An air gripper needs 400 pistons a year for an 80 mm anodised bore at up to 8 bar both ways. Heights run from the inner face of the cap, where it rests: it rises 12 mm to a roof at 27.5, and 3 mm airways enter through the wall at 1.5 and 24.5. The bore is 80 only from 5.7 up; below that it opens in a cone to 81.4 at 3.2, where the cap's seat begins. A 15.94 mm rod comes down to 10.5 and has an M8 thread for a button-head screw, 14 mm across and 4.4 high; its guides let the piston stray 0.10 mm sideways. It also carries a ring magnet in two halves, 77 outside, 63 inside and 3 thick, for switches on the housing, and must come out downwards for new seals while the rod stays in place. These are nitrile O-rings, 74 × 3 in the bore and 16 × 1.5 between piston and rod.

Roof and cap are the stops, so the height is 27.5 − 12 = 15.5 mm. A 34 mm boss on each face lands first, 3 mm high below and 0.8 above, and air can always spread over the rest of the face.

I turn it from 7075-T6 with all its fits in one chucking, then hard anodise it. At 79.5 across it has 0.25 mm to the bore before coating, more than it can stray, so only the seal touches. The seal's groove lies from 5.7 to 9.3. Raised by 12 it ends at 21.3, below the upper airway's edge at 23, so the ring never crosses a hole in work. Above the magnet the crown narrows to 77, which keeps that airway open.

A 16 mm socket, 5 deep, centres it on the rod, with a small O-ring groove inside. The screw head sinks into a counterbore 5 deep. Two blind M3 threads in the lower face take a puller.

The model, in build123d:

```python
"""Piston, up from the face of its lower boss, which rests on the cap's inner face.

ROOF_Z, SEAT_END_Z, CAP_Z and PISTON_Z count from the housing's underside, 7.5 mm below that face.
"""

import math
from build123d import *

M3 = (3, 0.5, 2.5)
DRILL_POINT = 118
PITCHES_PAST_TAP = 3
MOUTH = 0.3  # chamfer on tapped and reamed holes
EDGE = 0.3  # broken edges
LEAD = 0.5  # lead-in of pilots and pockets
STROKE = 12  # of the piston
BORE_D, ROOF_Z = 80, 35
SEAT_END_Z = 10.7
BORE_LEAD = 2.5  # 16 degree cone from the seat into the bore
ROD_D = 16
CAP_RECESS_DEPTH = 3.7
CAP_FLANGE_T = 3.5
CAP_T = 7.3
CAP_Z = CAP_RECESS_DEPTH - CAP_FLANGE_T
PISTON_Z = CAP_Z + CAP_T
PISTON_H = ROOF_Z - STROKE - PISTON_Z
PISTON_D = 79.5  # clear of the bore by over twice what the rod's guides let it stray
PISTON_CROWN_D, PISTON_BOSS_D = 77, 34
PISTON_UNDER, PISTON_OVER = 3, 14.7  # the two faces of the disc
PISTON_GROOVE_D = 74.6
PISTON_GROOVE_W = 3.6
PISTON_GROOVE_Z = SEAT_END_Z + BORE_LEAD - PISTON_Z
MAGNET_GROOVE_D, MAGNET_GROOVE_Z, MAGNET_GROOVE_W = 62.8, 10.5, 3.2
ROD_SOCKET_DEPTH = 5
JOINT_GROOVE_D = 18.3
JOINT_GROOVE_Z = 12
JOINT_GROOVE_W = 2
PISTON_HOLE_D = 8.4
PISTON_CBORE_D = 15
PISTON_CBORE_DEPTH = 5
PULLER_R, PULLER_DEPTH = 25, 5  # two blind M3 threads draw the piston out of the bore


def point_length(d):
    return d / 2 / math.tan(math.radians(DRILL_POINT / 2))


def tap_drill_depth(thread, depth):
    return depth + PITCHES_PAST_TAP * thread[1]


def half_section(points):
    """Half of a turned section, from (diameter, z) corners."""
    with BuildSketch(Plane.XZ) as section:
        with BuildLine():
            Polyline([(d / 2, z) for d, z in points], close=True)
        make_face()
    return section.sketch


def blind_hole(d, depth, drill_d, drill_depth, mouth=MOUTH):
    """A tapped, reamed or ground hole down from z = 0, with its chamfer and the end of its drilling."""
    with BuildPart() as hole:
        revolve(half_section([(0, 0), (d + 2 * mouth, 0), (d, -mouth), (d, -depth), (drill_d, -depth), (drill_d, -drill_depth),
                              (0, -drill_depth - point_length(drill_d))]), Axis.Z)
    return hole.part


def tapped_hole(thread, depth, mouth=MOUTH):
    return blind_hole(thread[0], depth, thread[2], tap_drill_depth(thread, depth), mouth)


def groove(outer_d, root_d, z, width):
    with BuildSketch(Plane.XZ) as section:
        with Locations(((outer_d + root_d) / 4, z + width / 2)):
            Rectangle(abs(outer_d - root_d) / 2, width)
    return section.sketch


crown_z, socket_z = MAGNET_GROOVE_Z + MAGNET_GROOVE_W, PISTON_H - ROD_SOCKET_DEPTH
puller_thread = tapped_hole(M3, PULLER_DEPTH)
with BuildPart() as piston:
    # disc with a stop boss on each face; the narrow crown and magnet leave the upper airway open
    revolve(half_section([
        (PISTON_CBORE_D + 2 * EDGE, 0), (PISTON_BOSS_D - 2 * EDGE, 0), (PISTON_BOSS_D, EDGE), (PISTON_BOSS_D, PISTON_UNDER),
        (PISTON_D - 2 * LEAD, PISTON_UNDER), (PISTON_D, PISTON_UNDER + LEAD), (PISTON_D, crown_z), (PISTON_CROWN_D, crown_z),
        (PISTON_CROWN_D, PISTON_OVER - EDGE), (PISTON_CROWN_D - 2 * EDGE, PISTON_OVER), (PISTON_BOSS_D, PISTON_OVER),
        (PISTON_BOSS_D, PISTON_H - EDGE), (PISTON_BOSS_D - 2 * EDGE, PISTON_H), (ROD_D + 2 * LEAD, PISTON_H), (ROD_D, PISTON_H - LEAD),
        (ROD_D, socket_z), (PISTON_HOLE_D, socket_z), (PISTON_HOLE_D, PISTON_CBORE_DEPTH), (PISTON_CBORE_D, PISTON_CBORE_DEPTH), (PISTON_CBORE_D, EDGE)]), Axis.Z)
    revolve(groove(BORE_D, PISTON_GROOVE_D, PISTON_GROOVE_Z, PISTON_GROOVE_W), Axis.Z, mode=Mode.SUBTRACT)
    revolve(groove(BORE_D, MAGNET_GROOVE_D, MAGNET_GROOVE_Z, MAGNET_GROOVE_W), Axis.Z, mode=Mode.SUBTRACT)
    revolve(groove(PISTON_HOLE_D, JOINT_GROOVE_D, JOINT_GROOVE_Z, JOINT_GROOVE_W), Axis.Z, mode=Mode.SUBTRACT)
    with Locations(Plane.XY.offset(PISTON_UNDER)), PolarLocations(PULLER_R, 2):
        add(puller_thread, rotation=(180, 0, 0), mode=Mode.SUBTRACT)

result = piston.part
```
